- Walls of the cover round an ignition module behind a fogger's engine.
- Datum: the cover's centre, seen from behind.
- Front: a flat plate, 80 mm wide with 4 mm corners, whose lower edge is 45 mm below the datum. The module stands on it, 60 mm wide, 40 mm high and 36 mm deep. Its leads pass the plate in a grommet, 21 mm across, 32 mm below the datum.
- Rear: a flat lid, held 74 mm from the plate by two spacers. These are 8 mm across, at 31 mm left and 34 mm down, and at 31 mm right and 34 mm up.
- Above: the edge of a carburettor cowl, 50 mm over the datum.
- Splashes and petrol vapour outside; the spacers take the screws' force.
- 60 a year.

Only four walls are needed, because plate and lid close the ends. Rectangular tube of this size isn't stocked, and 60 a year need less than 5 m of it. So two U-shaped halves are folded from 1.5 mm 304 sheet, cut to the spacers' 74 mm, and butt-welded halfway up the sides, where the seams are clear of grommet and spacers.

Outside it is 80 × 90 mm with 4 mm corners, flush with the plate at the sides and below. Its top stays 5 mm under the cowl. The wall is 1.5 mm: the spacers carry the clamping, so it has only to keep splashes and petrol vapour out and to weld to the lid.

Inside, 77 × 87 mm leaves 3.5 mm beside each spacer, 5.5 mm above or below it, and 1 mm under the grommet. Behind the 36 mm deep module, 38 mm stays free. Stainless steel stands the splashes even where the paint is chipped.

A front edge that stood bare on the plate, or leads loose in their grommet, would let splashes and petrol vapour reach the module. So the seams and the lid are welded tight all round, and front edge, spacer ends, grommet and leads are bedded in fluorosilicone sealant, which stands petrol, when the cover is fitted. Whoever opens the cover has to cut the sealant and lay it anew.

Sealant alone is no sure bar to vapour. The module's designer is therefore asked for a fully potted one with sealed lead ends, where no spark is open to the air, in the same 60 × 40 × 36 mm; the walls then stay as they are. Until that module is chosen, vapour that seeps in could still catch fire.

The part in OpenSCAD (millimetres):

```openscad
// Igniter box.

$fn = 96;

STRAP_T = 2;
TUBE_T = 1.5;
IGNITER_BOX = [80, 90];
IGNITER_L = 76;
CORNER_R = 4;
eps = 0.01;

// A rectangle with rounded corners.
module oblong(size, r) {
    offset(r = r)
        square([size.x - 2 * r, size.y - 2 * r], center = true);
}

// z runs from the lid to the plate, where the edge is bedded in sealant (not drawn)
difference() {
    linear_extrude(IGNITER_L - STRAP_T)
        oblong(IGNITER_BOX, CORNER_R);
    translate([0, 0, -eps])
        linear_extrude(IGNITER_L + eps)
            oblong([IGNITER_BOX.x - 2 * TUBE_T, IGNITER_BOX.y - 2 * TUBE_T], CORNER_R - TUBE_T);
}
```
